A blower's hood has a slot in its roof, and this piece shuts the slot from below so that the air must pass the motor's ribs. It lies on a flat pad 68 mm wide; from the pad's front edge (y = 0, forwards positive) and its middle, the motor housing ends at y = 22. Two M4 threads are at x = ±16 and two 3 mm dowels, 3.5 mm proud, at x = ±27, both at y = -7. Two socket gaskets, 27 mm square, lie at x = ±17, y = -28. The roof's underside is 3 mm above the pad, and its slot is 114 mm wide from y = 22 to 0 and 64 mm wide back to y = -45. The hood slides on from the rear, with lips whose inner faces are at x = ±56. The air lifts with about 90 Pa; 300 are needed a year.

With under 1 N of lift the plate only has to be flat and fit its gaps. It is laser-cut from 2.5 mm 5052 aluminium, tumbled and painted.

- 2.5 mm of thickness leaves 0.5 mm under the sliding roof.
- It is 110 mm wide, 1 mm clear of each lip. The front edge stops 0.5 mm short of the housing.
- It laps 6 mm under the roof beyond the narrow slot's end, at y = -51. There it has tapered from 110 to 76 mm, so the lips find their way past it.
- One window of 63 by 29 mm goes round both sockets, with 1 mm for their gaskets to bulge. It lies wholly over the pad, so no air leaks through it.
- 3.4 mm holes drop over the dowels, which place the plate while two M4 screws go in through 4.5 mm holes.

The model, in CadQuery:

```python
"""Closing plate. y = 0 is the pad's front edge, and +y the front; its tapered tail leads the lips of the hood, here called the shroud, past it."""

import cadquery as cq

CLEAR = {2.5: 2.9, 3: 3.4, 4: 4.5, 5: 5.5, 8: 9, 12: 14}
PLACE_PLAY = 0.4  # across the recesses and dowel holes that only hold a piece in place until it is fastened
DOWEL_D = 3
FLANGE_T = 16
HOUSING_L = 418
HOUSING_AT = FLANGE_T
REAR_AT = HOUSING_AT + HOUSING_L
REAR_T = 22
COVER_AT = REAR_AT + REAR_T
SIGNAL_X = 17
SIGNAL_AT = COVER_AT + 28
SIGNAL_FLANGE = 26
SIGNAL_GASKET = SIGNAL_FLANGE + 1
SHROUD_AT = 319
SHROUD_T = 2
SHROUD_R = 2
LIP_X = 60
LIP_L = 90
BAYS = ((62, LIP_L, 94), (44, 94, 110), (57, 110, 137), (32, 137, 182))  # the opening round box and sockets: half width, from, to
CLOSING_T, CLOSING_GAP, CLOSING_LAP, CLOSING_R = 2.5, 0.5, 6, 3  # the gap lies between it and the housing's end; it laps under the roof
CLOSING_PLAY = 1  # beside the shroud's lips, which slide past it, and round the sockets' gaskets
CLOSING_M = 4
CLOSING_SCREW_AT = COVER_AT + 7
CLOSING_SCREW_X = 16
CLOSING_DOWEL_X = 27

CLOSING_SCREWS, CLOSING_DOWELS = ([(side * x, COVER_AT - CLOSING_SCREW_AT) for side in (1, -1)] for x in (CLOSING_SCREW_X, CLOSING_DOWEL_X))  # on the pad

slot, _, slot_end = BAYS[-1]
wide, front = LIP_X - SHROUD_R - SHROUD_T - CLOSING_PLAY, REAR_T - CLOSING_GAP
half = [(wide, front), (wide, -CLOSING_LAP), (slot + CLOSING_LAP, COVER_AT - SHROUD_AT - slot_end - CLOSING_LAP)]
window = SIGNAL_GASKET + 2 * CLOSING_PLAY
plate = (
    cq.Workplane("XY")
    .polyline([(side * x, y) for side in (-1, 1) for x, y in half[::-side]])
    .close()
    .moveTo(0, COVER_AT - SIGNAL_AT)
    .rect(2 * SIGNAL_X + window, window)
    .extrude(CLOSING_T)
    .edges("|Z")
    .fillet(CLOSING_R)
)
plate = (
    plate.faces(">Z")
    .workplane(origin=(0, 0, 0))
    .pushPoints(CLOSING_SCREWS)
    .hole(CLEAR[CLOSING_M])
    .faces(">Z")
    .workplane(origin=(0, 0, 0))
    .pushPoints(CLOSING_DOWELS)
    .hole(DOWEL_D + PLACE_PLAY)
)

result = plate
```
